Two hydraulic cylinders lift each boom of a drilling rig. They push on the ends of a cross tube under the boom, and a plate on each side of the boom joins that tube to it. Design the plate.

- Boom: box section 140 mm wide and 220 mm high, with 10 mm walls.
- Cross tube: 76 mm outside diameter. Its axis is 180 mm below the boom's axis and 200 mm behind the boom's mouth.
- A stiffening frame round the boom ends 110 mm behind the mouth.
- A strap 15 mm thick lies under the boom from 270 to 380 mm behind the mouth, and ties the two plates together.
- Load: up to 275 kN per plate, within 10° of the boom's axis, toward the mouth.
- The boom's walls must not be dented locally.
- 160 a year.

The push runs almost along the boom but 180 mm below its axis, so the plate must carry a bending moment as well as a force.

It is laser-cut from 15 mm S355 and lies flat on the boom's side. Its upper part is 145 mm long and stands past the full height of the box. The force therefore enters along the whole wall, including the stiff corners, and not at one spot on 10 mm steel.

Below the boom the plate leans forward to the tube. Without the radius at its rear, the ear is about 160 mm wide at its root, 50 mm above the tube's axis. There 275 kN along the boom gives 13.8 kN m on 65 cm³, or about 210 MPa. If the push rises at 10°, its upward 48 kN acts 30 mm ahead of the root's middle. That makes 15.0 kN m, and with 20 MPa of direct compression the front edge reaches about 250 MPa. S355 yields at 355 MPa. The rear edge, in tension, stays at about 210 MPa.

The hole is 76.4 mm, which lets the tube slide through both plates before welding. At least 16 mm of plate is left round it for the weld. The lower edge ends 5 mm below the strap, which leaves a ledge for that weld. Outer corners are rounded. The inner corner at the rear of the ear's root has a 30 mm radius, because the tension is highest there. A sharp corner would at least double the 210 MPa, which is past yield, and repeated lifting could start a crack. The radius is about a fifth of the ear's width, which holds the peak to about 1.5 times 210, or 315 MPa, below yield.

CAD program (CadQuery, mm):

```python
"""Collar plate, in side view. The origin lies on the boom's axis, 1480 mm behind its mouth; the mouth is toward -x, and y points up."""

import cadquery as cq

PIN_BOSS_OD = 76
EDGE_BREAK = 0.4  # chamfer on the cut edges that a hand meets
WELD_GAP = 0.4  # play of a tube in the plate that it is welded into
LIFT_EYE = (-1280, -180)
EAR_T = 15
COLLAR_PLATE_OUTLINE = [(-1230, 140, 25), (-1230, -60), (LIFT_EYE[0] - 55, -130, 30), (LIFT_EYE[0] - 55, -235, 50), (LIFT_EYE[0] + 50, -235, 50),
                        (-1170, -130, 30), (-1085, -130, 15), (-1085, 140, 25)]


def plate(corners, thickness):
    """A polygonal plate, centred on the XY plane; a corner (x, y, r) is rounded."""
    body = cq.Workplane("XY").polyline([c[:2] for c in corners]).close().extrude(thickness / 2, both=True)
    for x, y, r in (c for c in corners if len(c) == 3):
        body = body.edges("|Z").edges(cq.selectors.NearestToPointSelector((x, y, 0))).fillet(r)
    return body


# Brings the lift cylinders' force into the outer boom
result = (
    plate(COLLAR_PLATE_OUTLINE, EAR_T)
    .faces("<Z or >Z").edges().chamfer(EDGE_BREAK)
    .faces(">Z").workplane(origin=(*LIFT_EYE, 0))
    .hole(PIN_BOSS_OD + WELD_GAP)
)
```
